Floor plate of a small two-wheeled robot, 4 mm above the floor. Coordinates in mm from its centre, x rearward, y right.

- Posts: M3 at (±33, ±47).
- Motor brackets: M3 at ±(4, 8), ±(29, 8); 3 mm dowels at ±(-3.5, 8), ±(22, 8).
- Side plates: 3 mm dowels at (±26.5, ±43). All dowels sit tight in this plate and align the axle bearings.
- Countersunk M3 from below: (-42, ±38), (-56.5, 0), (-48.5, 3), (-41.5, -3).
- Ball castors, 9 mm shanks pressed in from below: (55, ±9). Together they take 7 N.
- Sliding castor noses, 11 mm, with 13 mm shoulders resting on top: (-45, ±13).
- Wheels: 54 mm, inner faces at y = ±40, axle 23 mm above the underside.
- Sensor cans, 8.2 mm, hanging through at radius 56, 30 degrees each side of the front.
- Ethanol drops fall at (51, 0).

Stay within a 140 mm circle. We need 12 a year.

The plate must hold many positions truly but carries little load, so it is 3 mm aluminium sheet, laser-cut to a 124 mm disc and black anodised. The laser is good enough for the outline and the 3.4 mm screw holes. The fitted holes are finished on the mill in one set-up from below: 2.98 mm for the dowels and 8.98 mm for the castors, each with a 0.3 mm lead-in, and masked from the anodising.

Three millimetres also leaves 1.3 mm of straight hole above each countersink. The rear castor seats keep 1.8 mm of metal to the rim.

Wheel notches are 44 mm wide and start at y = 38.5, which is 1.5 mm from the tyre's face. The sensors sit in 11 mm slots open to the rim, with 1.4 mm each side. The slider holes are 11.7 mm, so the noses move freely while their shoulders still land on the plate. A 7 mm hole lets the drops through.

CAD program (FreeCAD, mm):

```python
"""Base deck."""

import FreeCAD as App
import Part
from FreeCAD import Vector

M3 = 3
M3_CLEAR = 3.4
EDGE = 0.3  # lead-in chamfer
SINK_D = 2.24 * M3  # head of ISO 10642
DOWEL_PRESS = 2.98
DECK_D = 124
DECK_T = 3
POST_X = 33
POST_Y = 47
POSTS = [(x, y) for y in (-POST_Y, POST_Y) for x in (-POST_X, POST_X)]
WHEEL_NOTCH_X, WHEEL_NOTCH_Y, NOTCH_R = 22, 38.5, 3.5
BRACKET_SCREWS = [(4, 8), (29, 8)]
BRACKET_DOWELS, PLATE_DOWELS = [(-3.5, 8), (22, 8)], [(-26.5, 43), (26.5, 43)]  # they keep an axle's bearings in line
DOWELS = [(s * x, s * y) for s in (1, -1) for x, y in BRACKET_DOWELS + PLATE_DOWELS]
FRONT_CASTORS, REAR_CASTORS = [(-45, -13), (-45, 13)], [(55, -9), (55, 9)]
CASTOR_SEAT = 8.98
SLIDER_HOLE = 11.7
GUIDE_AT = (FRONT_CASTORS[0][0], 0)
GUIDE_TAPS = [(-3.5, 3), (3.5, -3)]
GUIDE_SCREWS = [(GUIDE_AT[0] + x, y) for x, y in GUIDE_TAPS]
FRONT_POSTS = [(-42, -38), (-56.5, 0), (-42, 38)]
SENSOR_R, SENSOR_ANGLES, SENSOR_NOTCH = 56, (150, 210), 11  # 30 degrees each side of the heading
NOZZLE_TIP = (51, 0, 8.5)
DRIP_HOLE_D = 7
Z_AXIS = Vector(0, 0, 1)


def hole(x, y, d):
    """A through hole."""
    return Part.makeCylinder(d / 2, DECK_T, Vector(x, y, 0))


def countersunk_hole(x, y, d, sink_d):
    """A through hole with a 90 degree countersink in the underside."""
    depth = (sink_d - d) / 2
    sink = Part.makeCone(sink_d / 2, d / 2, depth, Vector(x, y, 0))
    return sink.fuse(Part.makeCylinder(d / 2, DECK_T - depth, Vector(x, y, depth)))


def lead_in_hole(x, y, d):
    """A through hole whose mouth, in the underside, is chamfered."""
    return countersunk_hole(x, y, d, d + 2 * EDGE)


deck = Part.makeCylinder(DECK_D / 2, DECK_T)

wheel_notch = Part.makeBox(2 * WHEEL_NOTCH_X, DECK_D / 2, DECK_T, Vector(-WHEEL_NOTCH_X, WHEEL_NOTCH_Y, 0))
wheel_notch = wheel_notch.makeFillet(NOTCH_R, [e for e in wheel_notch.Edges if e.BoundBox.ZLength > DECK_T / 2])
cuts = [wheel_notch.rotated(Vector(0, 0, 0), Z_AXIS, turn) for turn in (0, 180)]

# round at the inner end, open at the rim
r = SENSOR_NOTCH / 2
inner_1, inner_2 = Vector(SENSOR_R, r, 0), Vector(SENSOR_R, -r, 0)
outer_1, outer_2 = Vector(SENSOR_R + SENSOR_NOTCH, r, 0), Vector(SENSOR_R + SENSOR_NOTCH, -r, 0)
sensor_profile = Part.Wire([
    Part.Arc(inner_1, Vector(SENSOR_R - r, 0, 0), inner_2).toShape(),
    Part.LineSegment(inner_2, outer_2).toShape(),
    Part.LineSegment(outer_2, outer_1).toShape(),
    Part.LineSegment(outer_1, inner_1).toShape(),
])
sensor_notch = Part.Face(sensor_profile).extrude(Vector(0, 0, DECK_T))
cuts += [sensor_notch.rotated(Vector(0, 0, 0), Z_AXIS, turn) for turn in SENSOR_ANGLES]

for x, y in POSTS + [(s * x, s * y) for x, y in BRACKET_SCREWS for s in (1, -1)]:
    cuts.append(hole(x, y, M3_CLEAR))
for x, y in FRONT_CASTORS:
    cuts.append(hole(x, y, SLIDER_HOLE))
for x, y in FRONT_POSTS + GUIDE_SCREWS:
    cuts.append(countersunk_hole(x, y, M3_CLEAR, SINK_D))
for places, d in ((REAR_CASTORS, CASTOR_SEAT), (DOWELS, DOWEL_PRESS)):
    for x, y in places:
        cuts.append(lead_in_hole(x, y, d))
cuts.append(hole(NOZZLE_TIP[0], NOZZLE_TIP[1], DRIP_HOLE_D))

result = deck.cut(cuts).removeSplitter()
Part.show(result)
```
